In the elbow of a drone's parallel-link arm, an M3 screw clamps a steel ball to a nylon link with about 1,000 N, and a spacer has to bridge the gap between them. Along the screw from the ball's centre, the ball's flat face lies at 6 mm, 4.3 mm across with a 3.1 mm bore, and the link's face at 13 mm, with a 3.4 mm hole in a rounded end 13 mm wide. The rod's eye turns on the ball and tilts up to 42 degrees toward the link; its neck widens from 3.2 mm at 6 mm from the ball's centre to 6 mm at 11 mm, and the rod pulls with about 25 N. Eighteen a year, running dry in wall dust.

Pressed straight onto the link, the ball's small face would put 1,000 N on about 5.4 mm². That is over 180 MPa, far too much for nylon. The spacer therefore starts small at the ball and ends wide at the link, 7 mm further on. Its 11 mm foot spreads the load over about 86 mm², or 12 MPa.

The small end is 4.8 mm across and still sees about 150 MPa, so it has to be metal. 6061-T6 bears it, and the whole piece is turned, drilled and parted in one set-up.

It can't be a plain 11 mm sleeve. With the rod tilted 42 degrees, the eye's neck comes within 4.5 mm of the screw's axis, 7 mm out from the ball's centre, and would strike it. The cone's radius there is 2.9 mm, and the gap between them stays above 1 mm at its closest.

A 1 mm cylindrical land keeps the foot's edge from being sharp. The bore is 3.2 mm.

CAD program (FreeCAD, mm):

```python
"""Elbow cone. Spreads the elbow screw's clamp from the ball's small face over the nylon link.

The foot lies on the link's face at z = 0, 13 mm from the ball's centre, and z points toward the ball."""

import FreeCAD as App
import Part
from FreeCAD import Vector

WASHER = {3: (3.2, 7, 0.5), 4: (4.3, 9, 0.8)}  # ISO 7089: bore, diameter, thickness
ROD_PITCH = 60  # each pair of rods runs parallel on one shoulder
LINK_T = 7
LINK_END_Y = 50
BALL_W = 12
ELBOW_CONE_D, ELBOW_CONE_H, ELBOW_CONE_LAND = (4.8, 11), LINK_END_Y - LINK_T - (ROD_PITCH + BALL_W) / 2, 1

narrow, wide = (d / 2 for d in ELBOW_CONE_D)
land = Part.makeCylinder(wide, ELBOW_CONE_LAND)
taper = Part.makeCone(wide, narrow, ELBOW_CONE_H - ELBOW_CONE_LAND, Vector(0, 0, ELBOW_CONE_LAND))
bore = Part.makeCylinder(WASHER[3][0] / 2, ELBOW_CONE_H + 2, Vector(0, 0, -1))
cone = land.fuse(taper).cut(bore).removeSplitter()

result = cone
Part.show(result)
```
